On two joints of a robot's wrist, a screw-in position gauge sits in a pocket of an aluminium casting that has no thread for it. This part holds the gauge there. Measured from the gauge's axis and the pocket's floor:

- The gauge has an M10 thread, which starts 2.5 mm below its 20 mm collar and ends 9 mm below it.
- The collar must rest 45 mm above a notch in the next link; the floor lies 37 mm above that notch.
- The casting has an 11 mm clear hole on the axis and two M5 threads, 10 mm deep, 17 mm to either side.
- Free room in the pocket: 68 x 24 mm.
- Load: a probe screwed on by hand, many times.
- Oil mist and dust; the collar's height must not change with wear or corrosion.
- 2000 a year.

The heights settle the thickness: 45 − 37 = 8 mm. That leaves 5.5 mm of engaged M10 thread, enough for a hand-tightened gauge. I use stainless steel 304, which needs no paint, so nothing builds up under the collar.

The outline is a plain slot shape, 48 x 22 mm, laser-cut from 8 mm plate. It leaves 1 mm a side in the pocket's width. The thread and two 5.5 mm holes are then made in a jig, because their spacing matters more than the rim. Round ends leave 4.2 mm of metal outside each screw hole. An M5 socket head, 8.5 mm across, clears the gauge's collar by 2.7 mm, so the screws need no counterbores and the plate keeps its full thickness under them.

CAD program (build123d, mm):

```python
"""Gauge plate."""

import math
from collections import namedtuple
from build123d import *

Z = Vector(0, 0, 1)
CENTRE = [(0, 0)]
PITCH = {3: 0.5, 4: 0.7, 5: 0.8, 6: 1, 8: 1.25, 10: 1.5, 12: 1.75, 16: 2, 20: 2.5, 24: 3, 30: 2}
CLEAR = {3: 3.4, 4: 4.5, 5: 5.5, 6: 6.6, 8: 9, 10: 11, 12: 13.5, 16: 17.5, 20: 22, 24: 25}
LEAD = 0.5  # lead-in chamfer
Seat = namedtuple("Seat", "name plane d top bottom spots inner mouth", defaults=(CENTRE, 0, None))  # round face or bore; mouth: height of a fit's lead-in
Holes = namedtuple("Holes", "name plane spots d depth kind top", defaults=("through", 0))  # through, blind, tapped, tapped through, reamed, bored, honed, flat, notch
Groove = namedtuple("Groove", "name plane d top bottom bore spots", defaults=(CENTRE,))  # cut sideways, from a bore or a rim
Pocket = namedtuple("Pocket", "name plane circles top bottom")
Undercut = namedtuple("Undercut", "name plane circles top bottom bore")  # a pocket on the far side, cut through a bore
Spigot = namedtuple("Spigot", "name plane d top bottom outer spots", defaults=(CENTRE,))  # what stands when a shoulder is cut round it
Channel = namedtuple("Channel", "name plane circles top bottom width")  # a closed groove along an outline
Flanks = namedtuple("Flanks", "name plane circles top bottom sides")  # those sides of an outline, milled by the rim of a side cutter


def grown(circles, by):
    return [(x, y, r + by) for x, y, r in circles]


def gauge_hole(plane, wall):
    return Holes("gauge cartridge", plane, CENTRE, 10, wall, "tapped through")


NOTCH_DRILL = 1.5
GAUGE_PLATE, GAUGE_PLATE_THICK, GAUGE_PLATE_SCREWS = [(13, 0, 11), (-13, 0, 11)], 8, [(17, 0), (-17, 0)]
ADD = Mode.ADD
CUT = Mode.SUBTRACT


def outline(circles):
    """The face inside a band laid anticlockwise round circles (x, y, r). A negative r is a hollow, and 0 a corner."""
    after = circles[1:] + circles[:1]
    ways = [math.atan2(b[1] - a[1], b[0] - a[0]) - math.acos((a[2] - b[2]) / math.dist(a[:2], b[:2])) for a, b in zip(circles, after)]
    touch = lambda c, way: (c[0] + c[2] * math.cos(way), c[1] + c[2] * math.sin(way))
    edges = []
    for k, (circle, following) in enumerate(zip(circles, after)):
        if circle[2]:
            sweep = (ways[k] - ways[k - 1]) % math.copysign(math.tau, circle[2])
            edges.append(Edge.make_three_point_arc(*(touch(circle, ways[k - 1] + sweep * t) for t in (0, 0.5, 1))))
        edges.append(Edge.make_line(touch(circle, ways[k]), touch(following, ways[k])))
    return Face(Wire(edges))


def band(circles, width):
    return Face(outline(grown(circles, width / 2)).outer_wire(), [outline(grown(circles, -width / 2)).outer_wire()])


def raised(faces, z0, z1, plane=Plane.XY, mode=ADD):
    extrude([plane.offset(z0).location * f for f in faces], amount=z1 - z0, dir=plane.z_dir, mode=mode)


def pad(circles, z0, z1, plane=Plane.XY, mode=ADD):
    raised([outline(circles)], z0, z1, plane, mode)


def tap_drill(d):
    return {8: 6.8, 12: 10.2}.get(d, d - PITCH[d])


def cutter(cut):
    """The (radius, height) outline of what a machined feature takes away."""
    r = cut.d / 2
    if isinstance(cut, Groove):
        mouth = cut.bore / 2 + math.copysign(1, cut.bore - cut.d)
        return [(mouth, cut.top), (r, cut.top), (r, cut.bottom), (mouth, cut.bottom)]
    if isinstance(cut, Seat):
        wall = [(r, cut.top + 0.1)] if cut.mouth is None else [(r + LEAD, cut.top + 0.1), (r + LEAD, cut.mouth), (r, cut.mouth - LEAD)]
        return [(cut.inner / 2, cut.top + 0.1), *wall, (r, cut.bottom), (cut.inner / 2, cut.bottom)]
    if isinstance(cut, Spigot):
        return [(r - LEAD, cut.top + 0.1), (cut.outer / 2, cut.top + 0.1), (cut.outer / 2, cut.bottom), (r, cut.bottom), (r, cut.top - LEAD), (r - LEAD, cut.top)]
    if cut.kind == "notch":
        return [(0, 0.1), (r + 0.1, 0.1), (NOTCH_DRILL / 2, NOTCH_DRILL / 2 - r), (NOTCH_DRILL / 2, -cut.depth), (0, -cut.depth)]
    hole = [(0, cut.top), (r, cut.top), (r, -cut.depth)]
    if cut.kind == "tapped":
        core, floor = tap_drill(cut.d) / 2, -cut.depth - 2 * PITCH[cut.d]
        return [*hole, (core, -cut.depth), (core, floor), (0, floor)]
    return [*hole, (0, -cut.depth)]


def machined(cuts):
    tools = []
    for cut in cuts:
        if isinstance(cut, Channel):
            tools.append(cut.plane.offset(cut.bottom).location * Solid.extrude(band(cut.circles, cut.width), Z * (cut.top + 0.1 - cut.bottom)))
        elif isinstance(cut, (Pocket, Undercut, Flanks)):
            tools.append(cut.plane.offset(cut.bottom).location * Solid.extrude(outline(cut.circles), Z * (cut.top + 0.1 * isinstance(cut, Pocket) - cut.bottom)))
        else:
            tool = Solid.revolve(Face(Wire.make_polygon([(r, 0, z) for r, z in cutter(cut)])), 360, Axis.Z)
            tools += [cut.plane.location * Pos(*spot) * tool for spot in cut.spots]
    if tools:
        add(tools, mode=CUT)


GAUGE_PLATE_TOP = Plane.XY.offset(GAUGE_PLATE_THICK)
GAUGE_PLATE_HOLES = [gauge_hole(GAUGE_PLATE_TOP, GAUGE_PLATE_THICK), Holes("screw holes", GAUGE_PLATE_TOP, GAUGE_PLATE_SCREWS, CLEAR[5], GAUGE_PLATE_THICK)]

with BuildPart() as plate:
    pad(GAUGE_PLATE, 0, GAUGE_PLATE_THICK)
    machined(GAUGE_PLATE_HOLES)

result = plate.part
```
